- Outer leaf of a cabinet door that also frames a smaller door.
- Datum: the middle of the cabinet's opening, on the front skin.
- A collar, 840 x 1,610 mm outside and 3 mm thick, stands 17.5 mm out round the opening. Foam 8 mm thick on the door's inside seals on it and wants 25 to 40% squeeze.
- Hinge axis: 456 mm to the right, 19 mm out. Four knuckles, their lower ends at ±225 and ±675 mm, reach 16 mm in from it.
- The small door is 630 x 1,400 mm, centred, with 3 mm of gap. Its frame is welded on behind.
- Handle spindle: 389 mm left, 54 mm up, in a 20 mm barrel; M5 screws 35 and 115 mm below it.
- Loads: 65 kg complete; the foam pushes back with a few hundred newtons.
- IP65. 120 a year.

A flat sheet with such a large opening would be limp, so I fold it to a tray: 2 mm DC01, 880 x 1,650 mm, with 22 mm flanges on all four sides. The flanges stiffen the 122 mm strips that remain beside the opening, and the welded frame behind helps.

The front face stands 25 mm out from the skin. The sheet's back is then 23 mm out, 5.5 mm from the collar, and the foam is squeezed by 31%. The flanges end 3 mm short of the skin.

The opening is 636 x 1,406 mm, for 3 mm of gap all round. Its front edge is broken by 0.5 mm because hands meet it. The handle needs a 20.5 mm hole and two of 5.5 mm. At this volume laser and press brake do it all; the corners are welded and dressed before coating.

CAD program (CadQuery, mm):

```python
"""Tall door."""

import cadquery as cq

BODY_H = 1800
BASE_H = 75
MID_Z = BASE_H + BODY_H / 2
EDGE_BREAK = 0.5  # at 45 degrees, on cut edges that a hand meets, where the piece is too large to tumble
SHEET, BEND_R = 2, 2
DOOR_D = 22
TALL = (880, 1650)
INSET = (630, 1400)
INSET_GAP = 3
TALL_HANDLE = (-389, 1029)
HANDLE_SCREWS = [(0, -35), (0, -115)]


def channel(across, along):
    """Sheet with its outer face on z = 0, folded down along both sides."""
    base = cq.Workplane("XY", origin=(0, 0, -DOOR_D))
    outer = (
        base.box(across, along, DOOR_D, centered=(True, True, False))
        .edges("|Y and >Z")
        .fillet(BEND_R + SHEET)
    )
    inner = (
        base.box(across - 2 * SHEET, along, DOOR_D - SHEET, centered=(True, True, False))
        .edges("|Y and >Z")
        .fillet(BEND_R)
    )
    return outer.cut(inner)


def pan(size):
    """A tray with its outer face on z = 0 and four flanges down to z = -DOOR_D; the upright flanges lap the level ones."""
    # the corners are welded shut and dressed before coating; they are drawn as folded
    (w, h), bend = size, SHEET + BEND_R
    base = cq.Workplane("XY", origin=(0, 0, -DOOR_D))
    upright = base.rarray(w - SHEET, 1, 2, 1).rect(SHEET, h).extrude(DOOR_D - bend)
    level = base.rarray(1, h - SHEET, 1, 2).rect(w - 2 * SHEET - 1, SHEET).extrude(DOOR_D - bend)
    return (
        channel(w, h - 2 * bend)
        .union(channel(h, w - 2 * bend).rotate((0, 0, 0), (0, 0, 1), 90))
        .union(upright)
        .union(level)
    )


opening = (INSET[0] + 2 * INSET_GAP, INSET[1] + 2 * INSET_GAP)
handle = (TALL_HANDLE[0], TALL_HANDLE[1] - MID_Z)

piece = (
    pan(TALL)
    .copyWorkplane(cq.Workplane("XY"))
    .rect(*opening)
    .cutBlind(-DOOR_D)
)

piece = piece.edges(
    cq.selectors.BoxSelector(
        (-opening[0] / 2 - 1, -opening[1] / 2 - 1, -0.1),
        (opening[0] / 2 + 1, opening[1] / 2 + 1, 0.1),
    )
).chamfer(EDGE_BREAK)

result = (
    piece.copyWorkplane(cq.Workplane("XY"))
    .pushPoints([handle])
    .hole(20.5)
    .pushPoints([(handle[0] + x, handle[1] + y) for x, y in HANDLE_SCREWS])
    .hole(5.5)
)
```
